- Closes a machine's electrical cabinet against coolant mist and dust; opens 180 degrees and lifts off.
- Datum: middle of the cabinet's lower front edge; x toward the hinges, z up, y outward. Sizes in mm.
- Cabinet mouth: 840 x 1,115 outside, with a foam strip 12 wide and 6 thick round its rim, to be squeezed to 4.
- Two weld-on barrel hinges, 20 in diameter: axis at x 430, y 2; heights z 193 and 914.
- Quarter-turn lock for a 22 panel hole: x -366, z 723.
- Main switch: two fixed cheeks, together 21 wide and 52 high, reach out through the door at x -341, z 815, to y 40. Round them a foam ring, 34 x 84 outside and 6 thick, stands on a rim at y 18. It too is squeezed to 4.
- Carries a drawing pocket inside: 1.6 kg, its middle at x 140.
- An earth strap from the cabinet goes to an M6 weld stud inside the skin, at x 370, z 1053.
- 400 a year.

The switch's foam ring fixes the depth. Squeezed to 4 mm on its rim at y 18, it puts the inside of the skin at y 22. With 2 mm sheet the outside is at y 24. The rim foam takes the first 4 mm, so the door is a pan 20 mm deep.

I laser-cut and bend it from one steel blank. A flat sheet of this size would bow between hinges and lock. The walls stiffen it, and 12 mm returns lie flat on the foam. The upright returns stop 80 mm short of the corners to let the bending punch in; there the wall's own edge presses on the foam.

Bending alone doesn't keep mist and dust out. It leaves each corner of the pan with a slit 0.7 mm wide that ends in a 4 mm hole at the skin, and each end of the upright returns with a notch 2 mm wide and 4 mm deep. All of them lead past the foam. So I weld the four corners and four notches shut, and grind them flush before powder coating.

The lock's hole is 22.3 mm. The switch's opening is 26 x 60 mm, which leaves 2.5 mm beside the cheeks. As the door swings off them, its edge shifts sideways by less than 1 mm.

The door weighs about 16.2 kg, and its pocket 1.6 kg. Over 721 mm of hinge spacing that pulls each hinge sideways with (159 x 430 + 16 x 290) / 721 = 101 N. Hinges, pocket and earth stud are welded on before powder coating. The stud's thread and seat are masked, so that the earth strap meets bare metal.

The part in OpenSCAD (millimetres):

```openscad
// Cabinet door. A pan whose four returns lie flat on the gasket; the upright ones end short of the corners, to let the punch in.
// Drawn in the machine's coordinates: the brief's datum lies at x 0, y 1055, z 947.

$fn = 96;
eps = 0.1;

SHEET = 2;  // thickness of the steel
SEAM = SHEET + 0.5;  // a flange stops this far short of its neighbour's outer face
CABINET_HALF = 420;
CABINET_Y = [835, 1055];
CABINET_Z = [947, 2062];
CABINET_LIP = 12;
CABINET_DOOR_T = 20;
CAM_LOCK_AT = [-366, 1670];
GASKET_GAP = 4;
PUNCH_ROOM = 80;
BREAKER = [[-394, -288], [1681, 1843]];
HANDLE_PORT = [26, 60];
BEND = 2 * SHEET;  // outside radius of a bend

function mid(span) = (span[0] + span[1]) / 2;
function size(span) = span[1] - span[0];

lip = CABINET_Y[1] + GASKET_GAP;
skin = lip + CABINET_DOOR_T;
handle = [mid(BREAKER[0]), mid(BREAKER[1])];
width = 2 * CABINET_HALF;
height = size(CABINET_Z);

// Section of a folded edge between two depths: x into the door, y from the lip to the skin.
module section(low = 0, high = CABINET_DOOR_T) {
    intersection() {
        translate([0, low]) square([CABINET_LIP, high - low]);
        difference() {
            offset(r = BEND) offset(delta = -BEND) square([2 * CABINET_DOOR_T, CABINET_DOOR_T]);
            offset(r = SHEET) offset(delta = -BEND) square([2 * CABINET_DOOR_T, CABINET_DOOR_T]);
        }
    }
}

// Top or bottom edge: the lip runs the whole width, the bend at the skin stops short of the corners.
module level_edge() {
    linear_extrude(width - 2 * SEAM, center = true) section(high = CABINET_DOOR_T - BEND);
    linear_extrude(width - 2 * BEND, center = true) section();
}

// Left or right edge: the lip leaves room for the punch. The relief at each end of its bend, 2 x 4, is welded shut.
module upright_edge() {
    lip_length = height - 2 * PUNCH_ROOM;
    wall_length = height - 2 * SEAM;
    difference() {
        translate([0, 0, -wall_length / 2])
            cube([SHEET, CABINET_DOOR_T - BEND, wall_length]);
        translate([-eps, -eps, -lip_length / 2])
            cube([SHEET + 2 * eps, BEND + eps, lip_length]);
    }
    linear_extrude(height - 2 * BEND, center = true) section(low = BEND);
    linear_extrude(lip_length, center = true) section();
}

// Section of an edge, filled and square at the lip.
module filled_section() {
    hull() {
        square(BEND);
        section();
    }
}

// Weld that closes a corner from lip to skin, ground flush with both edges.
module corner_weld() {
    intersection() {
        linear_extrude(BEND) filled_section();
        translate([BEND, 0, 0]) rotate([0, -90, 0]) linear_extrude(BEND) filled_section();
    }
}

module pan() {
    translate([-width / 2 + BEND, CABINET_DOOR_T - SHEET, -height / 2 + BEND])
        cube([width - 2 * BEND, SHEET, height - 2 * BEND]);
    for (side = [0, 1]) {
        mirror([0, 0, side]) translate([0, 0, -height / 2]) rotate([0, -90, 0]) level_edge();
        mirror([side, 0, 0]) translate([-width / 2, 0, 0]) upright_edge();
        for (end = [0, 1])
            mirror([side, 0, 0]) mirror([0, 0, end]) translate([-width / 2, 0, -height / 2]) corner_weld();
    }
}

difference() {
    translate([0, lip, mid(CABINET_Z)]) pan();
    translate([CAM_LOCK_AT[0], skin + eps, CAM_LOCK_AT[1]]) rotate([90, 0, 0])
        cylinder(d = 22.3, h = SHEET + 2 * eps);
    // the main breaker is worked from outside
    translate([handle[0], skin + eps, handle[1]]) rotate([90, 0, 0])
        linear_extrude(SHEET + 2 * eps)
            offset(r = 2) offset(delta = -2) square(HANDLE_PORT, center = true);
}
```
